A toy quadcopter's propellers need a smooth cap on top, to close the hub's open bore and leave a rounded end for hands and furniture to meet. Take the hub's top face as z = 0. The hub is ABS, 5.4 mm across there, with a round 2.0 mm bore. The bore is free down to z -3.6, and the shaft's end is just below that. The blades start lower than z -0.8 and must not be touched.

The cap turns with the propeller at up to 5,700 rpm, so it has to be light and well centred. It stays on for the propeller's life, spares included. There are six in each box, 600,000 a year.

At 5,700 rpm an off-centre cap would shake the rotor, so the bore has to centre it. A 1.9 mm stem enters the 2.0 mm bore and leaves 0.05 mm a side for cement. At 3.2 mm long it stops short of the shaft. A narrow shoulder round the stem rests on the hub and sets the height.

The cap is ABS like the hub, so one solvent cement joins both. It is injection moulded as a rounded cone, 7.8 mm across and 6.8 mm high. A ring-shaped hollow, 3.2 mm deep, surrounds the stem. It saves mass and leaves a wall of about 1 mm at the rim. The core that forms the hollow also forms the stem, which keeps the two concentric. The rim overhangs the hub and hides the joint. The tip above the hollow stays solid.

The part in build123d (millimetres):

```python
"""Spinner. A hollow ogive; its stem is cemented into the hub's bore."""

from build123d import *

FIT = 0.1  # play of the stem in the hub's bore, on the diameter
BUSH_BORE = 2
SPINNER_D, SPINNER_H, STEM_L = 7.8, 6.8, 3.2

r, stem = SPINNER_D / 2, (BUSH_BORE - FIT) / 2
with BuildPart() as spinner:
    with BuildSketch(Plane.XZ):
        with BuildLine():
            Bezier((r, 0), (r - 0.15, 3.2), (2.2, SPINNER_H), (0, SPINNER_H))
            Polyline((0, SPINNER_H), (0, -STEM_L), (stem - 0.3, -STEM_L), (stem, -STEM_L + 0.4), (stem, 0), (stem + 0.25, 0), (stem + 0.35, 3.2),
                     (r - 1.6, 3.2), (r - 1, 1.4), (r - 0.95, 0), (r, 0))
        make_face()
    revolve(axis=Axis.Z)

result = spinner.part
```
